- Shows the owner of a pool filter when the backwash water runs clear; it should be readable from the side as well as from straight ahead.
- Depths are from the face of a branch on the waste port: G3/4 thread to 13.5 mm, then a 24.5 mm bore to a ledge at 17 mm with an 18 mm passage.
- A rubber seal, 24 × 18 × 4 mm, lies on the ledge. It seals at 0.45 mm of squeeze.
- Tightened by fingers only, and the seal alone must stop it.
- 3.5 bar at most, chlorinated water.
- Threads cannot be moulded in this shop.
- Yearly need: 20,000.

To be read from the side, the water has to come out past the branch. So the glass is a hollow dome, 27.5 mm across, that stands 22.5 mm proud, with water inside to 18 mm.

It is clear copolyester, injection moulded in a polished tool that parts at the dome's shoulder. The spigot is then turned and its G3/4 thread cut, 9 mm long.

Below the thread the spigot narrows to 22.5 mm and reaches 13.45 mm deep, where it squeezes the 4 mm seal by 0.45 mm. The shoulder then still stands 3.2 mm off the branch, so the seal always takes the load.

The dome's wall is about 4.5 mm. Pressure stresses it by only 0.35 × 9.3 / (2 × 4.45) = 0.4 MPa. The 19 mm bore is a little wider than the passage, so it does not narrow the view.

The part in OpenSCAD (millimetres):

```openscad
// Sight glass. With stock: as moulded, before its spigot is turned.

$fn = 96;

G34 = 26.44;
GLASS_D = 27.5;
GLASS_GAP = 3.2;
GLASS_OUT = 22.5;
GLASS_BORE = 19;
GLASS_NOSE = 22.5;
GLASS_THREAD = 9;
BRANCH_DEPTH = 17;
SEAL_T = 4;
SEAL_SQUEEZE = 0.45;
GLASS_END = SEAL_T - SEAL_SQUEEZE - BRANCH_DEPTH;
stock = 0;

centre = GLASS_OUT - GLASS_D / 2;
spigot = stock > 0
    ? [[G34 / 2 + stock + 0.15, GLASS_GAP], [G34 / 2 + stock, GLASS_END]]
    : [
        [G34 / 2, GLASS_GAP],
        [G34 / 2, 1 - GLASS_THREAD],
        [GLASS_NOSE / 2, -GLASS_THREAD],
        [GLASS_NOSE / 2, GLASS_END]
    ];

outside = GLASS_D / 2;
inside = GLASS_BORE / 2 - 0.2;

// Points of an arc about the centre of the dome, from angle a to angle b
function dome_arc(r, a, b, steps = $fn / 4) = [
    for (i = [0 : steps])
        let (t = a + (b - a) * i / steps)
        [r * cos(t), centre + r * sin(t)]
];

rotate_extrude()
    polygon(concat(
        [[GLASS_D / 2 + 0.1, GLASS_GAP]],
        spigot,
        [[GLASS_BORE / 2, GLASS_END]],
        dome_arc(inside, 0, 90),
        dome_arc(outside, 90, 0)
    ));
```
